- The part is the magnet body of a spring-applied holding brake. Its coil must pull off an armature that springs press away with 1,280 N.
- Datum: the mounting face is z = 0 and the pole face is z = 30.
- Mounting: a shield with a centring recess 146.1 across and 3 deep. It has M6 threads on radius 64 at 15, 135 and 255 degrees, usable for 10 mm.
- Coil: a ring 107.8 by 76.2, 19 long, with two leads that leave upward (90 degrees).
- Armature: 146 outside, 57 bore, 0.3 off the pole face when the brake holds.
- Six springs, 10 across, on radius 64 from 45 degrees at 60 degree steps. They are 21.3 long when the brake holds.
- Three spacers on radius 64 at 75, 195 and 315 degrees, with pilots 9.46 across and 3 long. Their M6 screws reach 18 below the pole face.
- A 28 mm shaft turns in the middle.
- 5,000 a year, in dry air.

This body is a magnetic circuit first, so it is mild steel. I turn it from a sawn slice and mill the rest. The outside is 146, to centre in the shield.

The coil groove runs from 76 to 108 across and is 20 deep, which leaves a 10 mm floor. At the groove's inner edge that floor has π x 76 x 10 = 2,390 mm² for the flux. The inner pole faces the armature over only 1,980 mm², so the floor isn't the choke. The hot coil's pull is still to be tested.

Spring pockets are 10.5 across and 21 deep, which with the 0.3 gap gives the springs their length. The mounting screws sit in counterbores 20 deep, so their heads stay well below the pole face and the M6 x 20 screws get 10 mm of thread.

The spacers' pilots enter 9.5 mm seats above the M6 threads. The lead slot is open at the pole face, so the coil drops in with its leads attached. Zinc plating protects the steel.

The model, in build123d:

```python
"""Brake body."""

import math
from build123d import *

CUT = Mode.SUBTRACT
PITCH = {3: 0.5, 4: 0.7, 5: 0.8, 6: 1.0, 8: 1.25, 17: 1.5}
CLEAR = {3: 3.4, 4: 4.5, 5: 5.5, 6: 6.6}
TIE_BORE = 12
BRAKE_D = 146
BRAKE_BORE = 44
BRAKE_BODY_L = 30
COIL_GROOVE = (76, 108)
COIL_GROOVE_DEPTH = 20
BRAKE_R = 64
BRAKE_SEAT = 20
BRAKE_LEAD_SLOT = (8, 10)
SPACER_PILOT = (9.5, 3)
SPRING_POCKET = (10.5, 21)


def polar(radius, count, start=0):
    return [(radius * math.cos(a), radius * math.sin(a)) for k in range(count) for a in [math.radians(start + 360 * k / count)]]


POST_ANGLE = 75
BRAKE_MOUNTS, BRAKE_POSTS, BRAKE_SPRINGS = polar(BRAKE_R, 3, POST_ANGLE - 60), polar(BRAKE_R, 3, POST_ANGLE), polar(BRAKE_R, 6, POST_ANGLE - 30)


def turned(profile, mode=Mode.ADD, at=(0, 0)):
    """Revolves a profile of (radius, z) about Z, or about a parallel through at."""
    with BuildSketch(Plane.XZ.shift_origin((at[0], 0, 0)).offset(-at[1])) as section:
        Polygon(*profile, align=None)
    revolve(section.sketch, Axis((*at, 0), (0, 0, 1)), mode=mode)


def tube(outside, inside, z0, z1, mode=Mode.ADD, at=(0, 0)):
    turned([(inside / 2, z0), (outside / 2, z0), (outside / 2, z1), (inside / 2, z1)], mode, at)


def block(x0, x1, y0, y1, z0, z1, mode=Mode.ADD):
    with Locations((min(x0, x1), min(y0, y1), min(z0, z1))):
        Box(abs(x1 - x0), abs(y1 - y0), abs(z1 - z0), align=Align.MIN, mode=mode)


def holes(face, points, d, depth, mode=CUT):
    """Plain holes into a plane whose normal points out of the part."""
    with Locations(face), Locations(*points):
        Cylinder(d / 2, depth, align=(Align.CENTER, Align.CENTER, Align.MAX), mode=mode)


def blind_threads(face, points, size, depth, drilled):
    holes(face, points, size, depth)
    holes(face, points, size - PITCH[size], drilled)


def level(z):
    return Plane.XY.offset(z)


BRAKE_TAP, BRAKE_DRILL, PILOT_SEAT = 20, 24, (SPACER_PILOT[0], SPACER_PILOT[1] + 0.5)

r, outer = BRAKE_BORE / 2, BRAKE_D / 2
with BuildPart() as body:
    turned([(r + 0.5, 0), (outer - 0.5, 0), (outer, 0.5), (outer, BRAKE_BODY_L - 0.5), (outer - 0.5, BRAKE_BODY_L), (r, BRAKE_BODY_L), (r, 0.5)])
    tube(COIL_GROOVE[1], COIL_GROOVE[0], BRAKE_BODY_L - COIL_GROOVE_DEPTH, BRAKE_BODY_L, CUT)
    face = level(BRAKE_BODY_L)
    holes(face, BRAKE_SPRINGS, *SPRING_POCKET)
    holes(face, BRAKE_MOUNTS, CLEAR[6], BRAKE_BODY_L)
    holes(face, BRAKE_MOUNTS, TIE_BORE - 1, BRAKE_SEAT)
    blind_threads(face, BRAKE_POSTS, 6, BRAKE_TAP, BRAKE_DRILL)
    holes(face, BRAKE_POSTS, *PILOT_SEAT)
    width, depth = BRAKE_LEAD_SLOT  # open at the pole face, so that the coil drops in with its leads
    block(-width / 2, width / 2, sum(COIL_GROOVE) / 4, outer, BRAKE_BODY_L - depth, BRAKE_BODY_L, CUT)

result = body.part
```
